- Holds a depth camera high behind a robot's front window.
- Datum: top of the steel deck, and the camera's back plane; y runs rearward from that plane.
- Camera: 75 g, 90 mm wide, 25 high and 25 deep, two M3 threads 45 mm apart, centred 127 mm above the deck.
- The front panel's inner face is 25.1 mm in front of the plane at the camera's lower edge. The opening that the camera looks through is 89 x 24 mm there.
- Deck: M4 nuts at x ±20, y 14.
- A box that staff lift out daily stands behind: its front is at y 7, its underside 9 mm above the deck. A collar under it, 51 mm across and centred at x 0, y 43, hangs to 4 mm above the deck, round a rubber seal 47 mm across that stands on the deck.
- A distance sensor ends 9 mm in front of the plane, centred 59 mm above the deck and 41 mm high. Its lead leaves from its back.
- Shocks of 3 g from floor joints; the picture should not shake.
- Dry, indoors. 2,000 a year.

With 7 mm between the camera's plane and the lift-out box, there is no room for ribs or a deep section behind that plane. One strip of 2 mm aluminium with a single bend leaves 5 mm free, and just over 3 mm at the camera's screw heads.

The foot turns rearward and runs under the box. With its M4 screw heads it stands just over 4 mm high, and 9 are free there. Between the heads, the box's collar reaches over the foot's rear edge and passes 2 mm above it; the seal stands 0.5 mm behind that edge. The upright is 60 mm wide, to take the camera's 45 mm hole spacing, and ends 10 mm above the screws.

The sensor's lead needs more than 9 mm to bend, so I cut a window of 30 x 70 mm behind it. That leaves two legs 15 mm wide. At 3 g the camera's 2.2 N, 103 mm above the window's lower edge, bends them with about 11 MPa. Taking the legs' section over the whole height, the first vibration comes at about 25 Hz. Whether the picture stays steady over floor joints is to be tested. If it doesn't, flanges 5 mm deep, bent forward along the legs' outer edges beside the sensor, make the legs about twelve times as stiff.

With an opening of 89 x 24 mm, the camera knocks on the front panel. At 3 g it swings 2.2 x 127³ / (3 x 70,000 x 20) = 1.1 mm, and its lower edge has only 0.1 mm before it meets the rim of the opening, which is about 0.5 mm too small all round. Even legs twelve times as stiff would let it swing 0.09 mm, which is nearly the whole gap. So I ask the front panel's designer to widen the opening to 94 x 29 mm right through the panel, before the parts are made; that leaves the camera 2 mm all round, and the bracket keeps its shape.

CAD program (CadQuery, mm):

```python
"""Camera bracket. The origin lies on the floor under the robot's middle: the deck's top is at z 456, the camera's back plane at y -129."""

import cadquery as cq

SIDES = (1, -1)
CLEAR = {3: 3.4, 4: 4.5, 5: 5.5, 6: 6.6, 8: 9}
FACE_POD_Z = 515
CAMERA_Z = 583
DECK, DECK_T = (454, 185.3, -149.3, 216, 103, 105), 2
DECK_TOP = DECK[0] + DECK_T

CAMERA_FEET = [(s * 20, -115) for s in SIDES]
CAMERA_BACK = -129
T = 2  # sheet thickness and inside bend radius

# An upright sheet with a foot, bent along x
bracket = (
    cq.Workplane("YZ")
    .polyline([
        (CAMERA_BACK, CAMERA_Z + 10),
        (CAMERA_BACK, DECK_TOP),
        (CAMERA_BACK + 19, DECK_TOP),
        (CAMERA_BACK + 19, DECK_TOP + T),
        (CAMERA_BACK + T, DECK_TOP + T),
        (CAMERA_BACK + T, CAMERA_Z + 10),
    ])
    .close()
    .extrude(30, both=True)
    .edges(cq.selectors.NearestToPointSelector((0, CAMERA_BACK, DECK_TOP)))
    .fillet(2 * T)
    .edges(cq.selectors.NearestToPointSelector((0, CAMERA_BACK + T, DECK_TOP + T)))
    .fillet(T)
)

foot_holes = (
    cq.Workplane("XY", origin=(0, 0, DECK_TOP))
    .pushPoints(CAMERA_FEET)
    .circle(CLEAR[4] / 2)
    .extrude(T)
)

# The XZ plane looks along -y, so the cuts through the upright run backwards
camera_holes = (
    cq.Workplane("XZ", origin=(0, CAMERA_BACK, CAMERA_Z))
    .pushPoints([(s * 22.5, 0) for s in SIDES])
    .circle(CLEAR[3] / 2)
    .extrude(-T)
)
window = (
    cq.Workplane("XZ", origin=(0, CAMERA_BACK, FACE_POD_Z))
    .rect(30, 70)
    .extrude(-T)
    .edges("|Y")
    .fillet(6)
)

result = bracket.cut(foot_holes).cut(camera_holes).cut(window)
```
